This is the reaction chamber of a 250 mL laboratory flask with three upright necks. Sizes are from the sphere's centre, with z up and the side necks along ±x.

- Hold at least 250 mL. The lower half sits in mantles made for an 85 ±2 mm sphere.
- Centre neck: its foot ends at z = 40, 33.6 mm outside and 27.9 mm inside, and flares downwards on a 7 mm outside radius. The tube above is 31 mm.
- Two side tubes, 29 mm outside with a 24 mm bore: each comes down vertically to x = 45.5, z = 45, then bends inwards by 35° at 43.5 mm radius. It ends on a plane 43.5 mm from the centre, facing 65° from the top.
- All three are fused on.
- Full vacuum; -80 to 200 °C; acids and solvents.
- 10 N sideways at a side mouth, at z = 92.
- 3,000 a year.

The mantle fixes the outside at 85 mm. A 2.5 mm wall leaves a 40 mm inside radius, which holds 268 mL, and it matches the side tubes' wall at their seals. Full vacuum then gives 0.1 x 41.25 / 5 = 0.8 MPa, in compression.

I use borosilicate 3.3 for its low expansion and chemical resistance. The blank is blown while it turns in a split mould, which keeps the wall even, and is cracked off at the centre seal. The side openings are blown out afterwards.

A side pull bends the glass where a tube enters, so I raise a blended lip there, 5 mm radius outside and 6 mm inside. The crotch thickens to about 3.6 mm and needs a careful anneal. The side lips end on the given planes, 1 mm clear of the sphere, and their outside blend dies out at the equator. The mantle therefore meets only plain sphere. The centre lip follows the neck's flare with an even wall.

CAD program (CadQuery, mm):

```python
"""Bulb."""

from math import cos, radians, sin, sqrt
import cadquery as cq

BULB_D = 85
WALL = 2.5  # heavy wall for vacuum, leaving 268 mL in the sphere
LIP_R = 5  # blend round the two side openings
LIP_INSIDE_R = 6  # the glass gathers a little in the crotch of the seal
CENTRE_TUBE_D = 31
CENTRE_RIM = 98
CENTRE_SEAM = 40  # the ring seal, in the flare
FLARE_R = 7
SIDE_TUBE_D = 29
SIDE_RIM = 92
NECK_PITCH = 45.5
SIDE_SHANK = 6  # only plain tube can be bent here, so socket and elbow are butt-sealed this far under the seat
ELBOW_R = 1.5 * SIDE_TUBE_D
ELBOW_ANGLE = 35
LEG_LENGTH = 15  # the straight end, before it is cut obliquely
SIDE_SEAM = 43.5  # the oval seal's plane, from the bulb's centre
SIDE_SEAM_ANGLE = 65  # from the centre neck
SOCKET_LENGTH = 41  # the lead-in and the seat, 40 +-1.5 long
BULB_R = BULB_D / 2
SIDE_DEPTH = SOCKET_LENGTH + SIDE_SHANK
ELBOW_TOP = cq.Vector(NECK_PITCH, 0, SIDE_RIM - SIDE_DEPTH)
SEAM_WAY = cq.Vector(sin(radians(SIDE_SEAM_ANGLE)), 0, cos(radians(SIDE_SEAM_ANGLE)))
SEAM_PLANE = cq.Plane(origin=SEAM_WAY * SIDE_SEAM, xDir=(0, 1, 0), normal=SEAM_WAY)


def bent_tube(inset):
    """The elbow as a solid, hanging from the origin: its outside at inset 0, its bore at inset WALL."""
    half, full = radians(ELBOW_ANGLE / 2), radians(ELBOW_ANGLE)
    path = (
        cq.Workplane("XZ")
        .threePointArc(
            (ELBOW_R * (cos(half) - 1), -ELBOW_R * sin(half)),
            (ELBOW_R * (cos(full) - 1), -ELBOW_R * sin(full)),
        )
        .polarLine(LEG_LENGTH, -90 - ELBOW_ANGLE)
    )
    return cq.Workplane("XY").circle(SIDE_TUBE_D / 2 - inset).sweep(path)


def vessel(inset, lip_r):
    """The bulb and the roots of its three necks as a solid: their outside at inset 0, their room at inset WALL."""
    bulb_r = BULB_R - inset
    tube_r = CENTRE_TUBE_D / 2 - inset
    root_z = sqrt(bulb_r**2 - tube_r**2)

    # Bulb, blended into the two elbows
    elbow = bent_tube(inset).translate(ELBOW_TOP)
    form = (
        elbow.union(elbow.rotate((0, 0, 0), (0, 0, 1), 180))
        .union(cq.Workplane("XY").sphere(bulb_r).rotate((0, 0, 0), (0, 0, 1), 90))
        .edges()
        .filter(lambda e: abs(e.Center().x) > 1 and abs(e.positionAt(0.5).Length - bulb_r) < 0.01)
        .fillet(lip_r)
    )
    # Centre tube, flared at its root
    return (
        form.union(cq.Workplane("XY").circle(tube_r).extrude(CENTRE_RIM))
        .edges(cq.selectors.BoxSelector((-tube_r, -tube_r, root_z - 0.5), (tube_r, tube_r, root_z + 0.5)))
        .fillet(FLARE_R + inset)
    )


bulb = vessel(0, LIP_R).cut(vessel(WALL, LIP_INSIDE_R))

# The three lips end at their seams
beyond_side = cq.Workplane(SEAM_PLANE).rect(200, 200).extrude(100)
beyond_centre = cq.Workplane("XY").workplane(offset=CENTRE_SEAM).rect(200, 200).extrude(100)
result = (
    bulb.cut(beyond_side.rotate((0, 0, 0), (0, 0, 1), 180))
    .cut(beyond_side)
    .cut(beyond_centre)
)
```
